We need the hub that carries the magnet ring of a hollow joint motor and drives its sun gear. Take the front face of the magnet ring as zero, rearward positive.

- Magnet ring: 46 mm bore, 0 to 20, bonded on from the rear.
- Two 6804 bearings (20 x 32 x 7): outer rings turn with the hub, at 1.5 to 8.5 and 13 to 20.
- Sun gear: a pressed-in collar, 32.03 mm across, from -1.5 to 1.5. Its two opposite dogs are 6 mm wide, reach from radius 15 to 24 and lie between -1.5 and 0, with 0.4 lead-ins.
- Code disc, 30 x 44 mm, bonded to the rear face at 20.

In front, planets turn 3 mm ahead of zero. Peak torque is 6.6 N m and speed 4,400 rpm. The joint reverses all the time, so inertia counts. Yearly need: 36,000.

Everything here is concentric, so the hub is turned from tube, with one milled slot. Aluminium 7075-T6 has about a third of steel's density, which keeps the inertia down.

The outside is 45.96 mm, leaving 0.04 for adhesive under the magnet ring. A flange 49 mm across and 1.5 thick stops that ring at the front and stays clear of the planets. Both bearing seats are 31.985 mm, a light press. Between them a land 4.5 mm long and 30 mm in bore gives each outer ring a 1 mm shoulder. The front seat runs on 3 mm past its bearing and takes the sun's collar at the same diameter.

The slot is 6 mm wide and as deep as the flange. The dogs' torque gives 6.6 / (2 x 0.020) = 165 N on each, about 20 MPa on the flank left after the lead-ins. So the press fit need not carry torque.

The model, in CadQuery:

```python
"""Large rotor hub. Z points forward, and the front face of the magnet ring, the brief's zero, lies at z = -32.5."""

import cadquery as cq

LEAD_IN = 0.4
PRESS = 0.03  # interference on the diameter; the bearing seats take half of it
SLIP = 0.04  # play on the diameter of pilots and bonded seats

roller = (50, 66, 8)  # crossed roller bearing: bore, outside, width
gear = (64, 73.5, 16.5, 0.6)  # ring gear: pitch circle, outside, width, module
motor = (75, 56, 46, 2.5)  # stator outside, stator bore, rotor bore, height of the end windings
ball = (6804, 20, 32, 7)  # rotor bearing: number, bore, outside, width

LIP = 5  # output face to the crossed roller bearing
STACK = 20  # length of the stator's laminations
DOG = 6  # the sun's two dogs lie in a slot across the rotor hub

gear_z = -LIP - roller[2]
stack_z = gear_z - gear[2] - 0.5 - motor[3]


def rotor_bearing_z():
    """The rear faces of the front and the rear rotor bearing."""
    return stack_z - 1.5 - ball[3], stack_z - STACK


def hub_profile():
    front, rear = rotor_bearing_z()
    seat, r, top = (ball[2] - PRESS / 2) / 2, (motor[2] - SLIP) / 2, stack_z + 1.5
    return [(seat + LEAD_IN, top), (r + 1.5, top), (r + 1.5, stack_z), (r, stack_z), (r, rear + LEAD_IN), (r - LEAD_IN, rear),
            (seat + LEAD_IN, rear), (seat, rear + LEAD_IN), (seat, rear + ball[3]), (seat - 1, rear + ball[3]), (seat - 1, front),
            (seat, front), (seat, top - LEAD_IN)]


def hub_slot():
    reach = motor[2] / 2 + 6
    return cq.Workplane("XY", origin=(0, 0, stack_z)).rect(DOG, 2 * reach).extrude(2)


hub = (
    cq.Workplane("XZ")
    .polyline(hub_profile())
    .close()
    .revolve(360, (0, 0, 0), (0, 1, 0))
    .cut(hub_slot())
)

result = hub
```
